Driven by the motor pinion of a small servo, this wheel makes the first 3.4 to 1 reduction, turning at about 6,300 rpm and reversing often, in grease. The pinion has 10 teeth of module 0.3, 20°, shifted +0.4, with its axis 6.6 mm away; tolerances can bring the two 0.08 mm closer, and the tooth load at stall is 3.5 N. From the wheel's underside, other gears pass 1.35 mm above and the housing lies 0.2 mm below, save for a boss 3.3 mm across round the axis, on which the wheel rests, a post 6.7 mm across stands 8.8 mm from the axis, and the wheel must pass its torque to a steel pinion whose 10 teeth, of the same form, are turned down to 3.0 mm across over their lowest 1 mm; 60,000 a year.

The ratio and module fix 34 teeth. Shifting them in by 0.4 module matches the pinion and keeps the centres at 6.6 mm. The wheel is then 10.56 mm across and clears the post by 0.17 mm.

A face of 1 mm is enough: 3.5 N gives about 50 MPa in the tooth root. It also leaves 0.35 mm under the gears above. Brass C360, turned and hobbed, suits that load and runs well in grease.

The teeth are thinned by 0.06 mm. Closing the centres by 0.08 mm uses up nearly that much, so the flanks stay free at their tightest. The tips would not, with the usual quarter of the module, 0.075 mm, to the roots: at the tightest they would strike by at least 0.005 mm and the mesh could bind. So a hob with longer teeth cuts the wheel's gaps 0.05 mm deeper, with the teeth no thinner, which gives the pinion's tips 0.125 mm. The wheel's own tips need the same room in the motor pinion, whose designer is asked to cut its gaps 0.05 mm deeper too, to 2.39 mm across the roots; without that they can still strike there.

The hole is broached to the form of the pinion's cut-down teeth, 0.02 mm tight. Torque passes through the teeth, and the press fit only has to keep the wheel in place. A chamfer round the top of the hole leads the pinion in.

The part in CadQuery (millimetres):

```python
"""First wheel."""

import math
import cadquery as cq

LEAD_IN = 0.3
PRESSURE_ANGLE, SHIFT = 20, 0.4
FINE_M, PINION_TEETH, WHEEL_TEETH = 0.3, 10, 34
MOTOR_BACKLASH = 0.2
MOTOR_TIP_ROOM = 0.05  # the gaps are cut this much deeper, so that the pinion's tips stay free with the centres 0.08 too close
TOOTH_BREAK = 0.1
STUB_FIT = 0.02
FIRST_FACE = 1


def polar(r, angle):
    return (r * math.cos(angle), r * math.sin(angle))


def tip_d(module, teeth, shift):
    return module * (teeth + 2 + 2 * shift)


def tooth_gaps(module, teeth, shift, height, backlash=0.0, deeper=0.0):
    """The gaps of an involute gear that has a tooth on +X: two flanks and a full root radius each."""
    pressure = math.radians(PRESSURE_ANGLE)
    pitch_r = module * teeth / 2
    base_r, root_r = pitch_r * math.cos(pressure), pitch_r - module * (1.25 - shift) - deeper
    out_r = tip_d(module, teeth, shift) / 2 + module / 20
    thickness = module * (math.pi / 2 + 2 * shift * math.tan(pressure)) - backlash

    def flank(r, side):
        roll = math.acos(min(1, base_r / r))
        tooth = thickness / (2 * pitch_r) + math.tan(pressure) - pressure - math.tan(roll) + roll
        return polar(r, side * (math.pi / teeth - tooth))

    radii = [base_r + (out_r - base_r) * (k / 4) ** 1.5 for k in range(5)]
    gap = (
        cq.Workplane("XY")
        .moveTo(*flank(radii[0], -1))
        .spline([flank(r, -1) for r in radii[1:]], includeCurrent=True)
        .threePointArc((out_r + module / 4, 0), flank(radii[-1], 1))
        .spline([flank(r, 1) for r in radii[-2::-1]], includeCurrent=True)
        .threePointArc((root_r, 0), flank(radii[0], -1))
        .close()
        .extrude(height)
        .val()
    )
    return (
        cq.Workplane("XY")
        .polarArray(0, 180 / teeth, 360, teeth)
        .eachpoint(lambda loc: gap.moved(loc))
    )


def stub_socket(module, teeth, height):
    """The splined hole of a wheel: its pinion's stub teeth, less the press fit."""
    return (
        cq.Workplane("XY")
        .circle((module * teeth - STUB_FIT) / 2)
        .extrude(height)
        .cut(tooth_gaps(module, teeth, SHIFT, height, STUB_FIT, STUB_FIT / 2))
    )


face = FIRST_FACE
module = FINE_M
teeth = PINION_TEETH
backlash = MOTOR_BACKLASH

tip_r, mouth_r, c = tip_d(FINE_M, WHEEL_TEETH, -SHIFT) / 2, module * teeth / 2 + TOOTH_BREAK / 2, TOOTH_BREAK

result = (
    cq.Workplane("XZ")
    .polyline([
        (0, 0),
        (tip_r, 0),
        (tip_r, face - c),
        (tip_r - c, face),
        (mouth_r, face),
        (mouth_r - 2 * LEAD_IN, face - 2 * LEAD_IN),
        (0, face - 2 * LEAD_IN),
    ])
    .close()
    .revolve(360, (0, 0, 0), (0, 1, 0))
    .cut(tooth_gaps(FINE_M, WHEEL_TEETH, -SHIFT, face, backlash * FINE_M, MOTOR_TIP_ROOM))
    .cut(stub_socket(module, teeth, face))
)
```
